At the tail of an inspection robot, this part joins the two frame sides and carries the whole camera arm: 17 kg with its centre 0.35 m ahead of the mast's foot, so about 58 N m, with the cameras up to 1.2 m above. From the foot's centre, x to the rear, the mast's foot is 64 mm long and 40 mm wide, with M8 threads at x ±21, y ±11 and 5 mm dowels at x ±25; the sides' inner faces lie at y ±101, with M6 clearance holes at x -57, -43, -8 and 6, 6 mm below the mast's seat, and 15.3 mm slots centred at x -25.5. Below hang a bumper (M4 at x -46 and 10, y ±78) and a socket block (M4 at x -51, y ±42), while the plastic shell's two M3 feet at x 18, y ±56 move 2 mm fore and aft with temperature; 100 are needed a year, for outdoor use.

Stiffness decides this part, since any twist is magnified at the cameras. I use a flat 12 mm plate of 6061, cut by laser. Each half takes 29 N m over the 81 mm between mast and frame side and twists by about 2 mrad, or 2.5 mm at 1.2 m height. An 8 mm plate would give about 8 mm.

The thickness also leaves 3 mm of metal on either side of the M6 threads in its edges. A tab on each edge enters the frame side's slot, which locates the plate while the screws go in.

The mast bolts up from below through 9 mm holes, and two 5.03 mm holes take its dowels. The bumper and socket block get M4 threads through the plate. The shell's feet get milled slots, 10 × 4.5 mm, which let an M3 screw slide 3.5 mm each way. The rear corners are cut back toward the middle.

The part in FreeCAD (millimetres):

```python
"""Rear plate, in the robot's coordinates: the mast's foot has its centre at x 330, y 0, and stands on the top face at z 368."""

import FreeCAD as App
import Part
from FreeCAD import Vector

DOWEL_D = 5
DOWEL_HOLE = DOWEL_D + 0.03
CLEAR = {2.5: 2.9, 3: 3.4, 4: 4.5, 5: 5.5, 6: 6.6, 8: 9}
FRAME_Y = 106
SIDE_T = 5
FRAME_TOP = 368
INNER_Y = FRAME_Y - SIDE_T
REAR_T = 12
REAR_EDGE_X = (273, 287, 322, 336)
TAB_L = 4
REAR_TAB_X = (297, 312)
TAIL_SCREWS = [(348, y) for y in (-56, 56)]
TAIL_SLOT = (10, 4.5)  # the shell is fixed at its nose and slides at its tail, as it shrinks or warms
TAIL_POSTS = [(x, y) for x in (284, 340) for y in (-78, 78)]
SOCKET_L = 14
ARM_SOCKET_X = 286
SOCKET_BLOCK_SCREWS = [(ARM_SOCKET_X - SOCKET_L / 2, y) for y in (-42, 42)]
MAST_FOOT_SCREWS = [(x, y) for x in (309, 351) for y in (-11, 11)]
MAST_FOOT_DOWELS = [(305, 0), (355, 0)]


def spot(axis, level, u=0, v=0):
    """The point at that level along the axis; u and v are the other two coordinates in the order x, y, z."""
    return {"x": Vector(level, u, v), "y": Vector(u, level, v), "z": Vector(u, v, level)}[axis]


def both_sides(half):
    """A closed outline from its half at positive v."""
    return [*half, *[(u, -v) for u, v in reversed(half) if v]]


def rectangle(u0, u1, v0, v1):
    return [(u0, v0), (u1, v0), (u1, v1), (u0, v1)]


def prism(points, start, end, radius):
    """An upright prism on a polygon with rounded corners."""
    corners = [Vector(u, v, start) for u, v in points]
    solid = Part.Face(Part.makePolygon(corners + corners[:1])).extrude(Vector(0, 0, end - start))
    return solid.makeFillet(radius, [e for e in solid.Edges if e.BoundBox.ZLength > (end - start) / 2])


def slot(length, width, at, start, end):
    x, y = at
    r = width / 2
    h = length / 2 - r
    a, b = Vector(x - h, y - r, start), Vector(x + h, y - r, start)
    c, d = Vector(x + h, y + r, start), Vector(x - h, y + r, start)
    wire = Part.Wire([
        Part.LineSegment(a, b).toShape(),
        Part.Arc(b, Vector(x + length / 2, y, start), c).toShape(),
        Part.LineSegment(c, d).toShape(),
        Part.Arc(d, Vector(x - length / 2, y, start), a).toShape(),
    ])
    return Part.Face(wire).extrude(Vector(0, 0, end - start))


def rods(d, start, end, at, axis="z"):
    return [
        Part.makeCylinder(d / 2, abs(end - start), spot(axis, start, *p), spot(axis, end, *p) - spot(axis, start, *p))
        for p in at
    ]


REAR_SCREWS = [(x, FRAME_TOP - REAR_T / 2) for x in REAR_EDGE_X]  # they carry the whole arm
TAB_Y = INNER_Y + TAB_L
slots = True

low = FRAME_TOP - REAR_T
plate = prism(both_sides([(266, INNER_Y), (346, INNER_Y), (362, 50)]), low, FRAME_TOP, 2)
tabs = prism(rectangle(*REAR_TAB_X, -TAB_Y, TAB_Y), low, FRAME_TOP, 1)
plate = plate.fuse(tabs).removeSplitter()

holes = rods(CLEAR[8], low, FRAME_TOP, MAST_FOOT_SCREWS)
holes += rods(DOWEL_HOLE, low, FRAME_TOP, MAST_FOOT_DOWELS)
for x, y in TAIL_SCREWS if slots else []:
    holes.append(slot(*TAIL_SLOT, (x, y), low, FRAME_TOP))
holes += rods(4, low, FRAME_TOP, TAIL_POSTS + SOCKET_BLOCK_SCREWS)
for way in (-1, 1):
    holes += rods(6, way * INNER_Y, way * (INNER_Y - 16), REAR_SCREWS, "y")

result = plate.cut(holes)
Part.show(result)
```
